- Passes a powered knee's torque to the back of the left calf.
- Datum: the calf's upright axis at knee height; x back, y up, z outward.
- Calf with its pad: radius about 57. The pad sticks to the part's inner face.
- Calf link: flat bed at z = 58.7, countersunk M3 screws, 6 long, at (-37.5, -39), (-6.5, -41), (-6.5, -66), (-24.5, -52). Its disc, radius 33, is centred at (-17.5, 0) and stands higher than the bed. So does a shoulder behind the disc, down to y = -32.5 and back to x = 23.5.
- The thigh plate swings past at z = 63.
- Strap: 38 wide, two 3 mm rivets 20 apart, round y = -97, at x = 52, z = -34.
- Load: 240 N along x, at y = -100 on the calf's axis, in both directions.
- Sweat and rain.
- Yearly need: 1,500.

The load acts 61 mm inward of the link, so it bends the root with 240 × 0.0607 = 14.6 N m. Only 4.3 mm lies between bed and thigh plate, so I use 4 mm sheet of 7075.

- Across the outer pair of screw holes 38 mm of metal is left: 6 × 14,600 / (38 × 4²) = 144 MPa, well below this alloy's yield.
- The blank is laser-cut, then rolled through 112 deg to an outside radius of 62.7. The skin stretches by 2 / 60.7 = 3.3 %, which the hard sheet bears.
- A flat land of 24 mm at the end takes the strap's rivets.
- The screws thread straight into the sheet and end inside it.
- Bare 7075 pits in sweat, so the shell is anodised once it is rolled and tapped.
- Four windows lighten the back of the calf, where the moment has fallen to 8 N m or less. At their near edge 26 mm of metal carries about 120 MPa; their rounded corners see more and want a load test.
- The upper edge is cut round the link's disc with 0.3 mm of play, and passes 0.5 mm under the shoulder behind it.

The part in CadQuery (millimetres):

```python
"""Left calf shell."""

from math import degrees, radians, sin, tan
import cadquery as cq

LINK_R = 33
LINK_THIN = 2.7
CALF_CENTRE, CALF_R, CALF_WALL, CALF_WRAP, CALF_LAND, CALF_FRONT = (17.5, -56), 62.7, 4, 112, 24, -27
CALF_SCREWS = ((-20, -39), (11, -41), (11, -66), (-7, -52))  # tapped through the sheet, so that their black tips lie just under its outer face


def outline(corners):
    """The edges, in order, round corners (x, y) or (x, y, radius)."""
    spots, stops = [cq.Vector(c[0], c[1], 0) for c in corners], []
    for k, (corner, here) in enumerate(zip(corners, spots)):
        back, on = (spots[k - 1] - here).normalized(), (spots[(k + 1) % len(spots)] - here).normalized()
        half, radius = back.getAngle(on) / 2, corner[2] if len(corner) > 2 else 0
        stops.append([here + back * (radius / tan(half)), here + (back + on).normalized() * (radius / sin(half) - radius), here + on * (radius / tan(half))] if radius else [here])
    edges = []
    for this, following in zip(stops, stops[1:] + stops[:1]):
        if len(this) == 3:
            edges.append(cq.Edge.makeThreePointArc(*this))
        if (this[-1] - following[0]).Length > 1e-6:
            edges.append(cq.Edge.makeLine(this[-1], following[0]))
    return edges


RIVET_PITCH = 20
RIVET_HOLE = 3.1

CALF_MID_R = CALF_R - CALF_WALL / 2  # in the middle of the sheet
BEND_START = CALF_CENTRE[0] - CALF_FRONT
BEND_END = BEND_START + radians(CALF_WRAP) * CALF_MID_R
CALF_LENGTH = BEND_END + CALF_LAND
CALF_EDGE = [(0, -23, 1), (27, -23), (27, -33), (46, -33, 30), (85, -46, 40), (129, -66, 60), (CALF_LENGTH, -74, 12), (CALF_LENGTH, -147, 18), (134, -149, 50), (91, -128, 60), (50, -86, 80), (0, -49, 2)]  # run along the shell, height, radius
CALF_RIVET_SPOTS = [(CALF_LENGTH - 12, -97 + way * RIVET_PITCH / 2) for way in (1, -1)]
CALF_WINDOWS = [[(104, -64, 5), (104, -94, 5), (130, -99, 5), (130, -75, 5)], [(104, -101, 5), (104, -125, 5), (130, -138, 5), (130, -106, 5)],  # behind the calf, where little moment is left
                [(136, -76, 5), (136, -100, 5), (165, -100, 5), (165, -79.5, 5)], [(136, -106, 5), (136, -140, 5), (180, -140, 11), (180, -120, 5), (162, -106, 8)]]


def on_course(run, height):
    """A frame on the shell's wall: X along it, Z outward."""
    bent = min(max(run, BEND_START), BEND_END) - BEND_START
    turn = cq.Location((0, height, 0), (0, 1, 0), degrees(bent / CALF_MID_R))
    return turn * cq.Location((run - BEND_START - bent, 0, CALF_MID_R))


def calf_flat():
    """The shell's sheet before it is rolled; it lies round the calf link's disc."""
    sheet = cq.Solid.extrudeLinear(cq.Wire.assembleEdges(outline(CALF_EDGE)), [], cq.Vector(0, 0, CALF_WALL))
    disc = cq.Workplane("XY", origin=(-CALF_FRONT, 0, -CALF_WALL)).circle(LINK_R + 0.3).extrude(2 * CALF_WALL)
    return cq.Workplane(obj=sheet).translate((0, 0, -CALF_WALL / 2)).cut(disc)


def rolled_window(corners):
    """A window of the flat shell as it lies after rolling: its corners follow the roll, and its sides stand square to the sheet."""
    frame = on_course(sum(c[0] for c in corners) / len(corners), 0)

    def seen(point, z):
        wall = frame.inverse * on_course(point.x, point.y)
        foot, tip = [cq.Vector(*(wall * cq.Location((0, 0, h))).toTuple()[0]) for h in (0, 1)]
        return foot + (tip - foot) * ((z - foot.z) / (tip.z - foot.z))

    def rim(z):
        return cq.Wire.assembleEdges([
            cq.Edge.makeSpline([seen(edge.positionAt(k / 6), z) for k in range(7)], parameters=list(range(7)))
            for edge in outline(corners)
        ])

    return cq.Solid.makeLoft([rim(-2 * CALF_WALL), rim(CALF_WALL)], True).moved(frame)


def make_left_calf_shell():
    flat = calf_flat()
    sections = []
    for k in range(21):
        run = BEND_START + (BEND_END - BEND_START) * k / 20
        line = cq.Edge.makeLine(cq.Vector(run, 0, 0), cq.Vector(run, -200, 0)).intersect(flat.val())
        heights = [v.Y for v in line.Vertices()]
        low, high = min(heights), max(heights)
        corners = [(0, low, -CALF_WALL), (0, high, -CALF_WALL), (0, high, CALF_WALL), (0, low, CALF_WALL)]
        sections.append(cq.Wire.makePolygon([cq.Vector(*c) for c in corners], close=True).moved(on_course(run, 0)))

    tube = (
        cq.Workplane("XZ")
        .circle(CALF_R)
        .circle(CALF_R - CALF_WALL)
        .extrude(160)
        .rotate((0, 0, 0), (0, 1, 0), 180)
    )
    shell = cq.Workplane(obj=cq.Solid.makeLoft(sections)).intersect(tube)

    for start, end in ((0, BEND_START), (BEND_END, CALF_LENGTH)):  # the two flat lands
        span = (
            cq.Workplane("XY")
            .box(end - start, 160, 2 * CALF_WALL, centered=(False, False, True))
            .translate((start, -160, 0))
        )
        land = flat.intersect(span).val()
        shell = shell.union(cq.Workplane(obj=land.moved(on_course(start, 0) * cq.Location((-start, 0, 0)))))

    for corners in CALF_WINDOWS:
        shell = shell.cut(cq.Workplane(obj=rolled_window(corners)))

    rivet = cq.Workplane("XY", origin=(0, 0, -CALF_WALL)).circle(RIVET_HOLE / 2).extrude(2 * CALF_WALL).val()
    for spot in CALF_RIVET_SPOTS:
        shell = shell.cut(cq.Workplane(obj=rivet.moved(on_course(*spot))))

    screws = (
        cq.Workplane("XY", origin=(-CALF_CENTRE[0], 0, LINK_THIN - CALF_CENTRE[1]))
        .pushPoints(CALF_SCREWS)
        .circle(3 / 2)
        .extrude(CALF_WALL)
    )
    return shell.cut(screws)


result = make_left_calf_shell()
```
